All positions are from the column's axis, x forwards.
- Job: carries a 2.5 m steel column on the deck of a mobile machine, and lets it be set plumb on a deck that is not flat.
- On top: the column, 140 mm square; two closed 50 mm square tubes at x -195, y ±45; three ribs reaching 85 mm out from the column's back and sides; a bracket 70 mm wide at x 130 to 145.
- Below: a 6 mm deck with four holes for M12 at x ±205, y ±205.
- Load: 2.4 kN m, tipping the column forwards.
- Room: the deck ends at x 245 and y ±325.
- Quantity: 60 a year.

The four deck holes and the rear tubes set the outline. A 480 mm square reaches 35 mm past the bolts and 20 mm behind the tubes, and stops 5 mm short of the deck's front edge.

It is S235 plate, cut by laser, 12 mm thick. The tipping moment pulls about 2.4 / 0.41 = 5.9 kN on the rear bolt pair, 135 mm from the column's face. That bends the plate at about 69 MPa without counting the ribs.

The M12 holes are countersunk. Four M8 threads sit midway along the sides, 205 mm from the axis. Set screws in them push against the deck and plumb the column before the bolts are tightened.

Column and tubes are welded on, so a 14 mm hole under each lets hot air out. The corners are rounded to 30 mm.

The part in CadQuery (millimetres):

```python
"""Foot plate."""

import cadquery as cq

FOOT, FOOT_T, FOOT_R, FOOT_BOLTS, FOOT_SINK = 480, 12, 30, 410, 27
UPRIGHT_X, UPRIGHT_Y = -195, 45
CLEAR = {4: 4.5, 5: 5.5, 6: 6.6, 8: 9, 10: 11, 12: 13.5}

foot = (
    cq.Workplane("XY")
    .box(FOOT, FOOT, FOOT_T, centered=(True, True, False))
    .edges("|Z")
    .fillet(FOOT_R)
    .faces(">Z")
    .workplane(origin=(0, 0, FOOT_T))
    .rarray(FOOT_BOLTS, FOOT_BOLTS, 2, 2)
    .cskHole(CLEAR[12], FOOT_SINK, 90)
    .polarArray(FOOT_BOLTS / 2, 0, 360, 4)
    .hole(8)
    .pushPoints([(0, 0), (UPRIGHT_X, -UPRIGHT_Y), (UPRIGHT_X, UPRIGHT_Y)])
    .hole(14)
)

result = foot
```
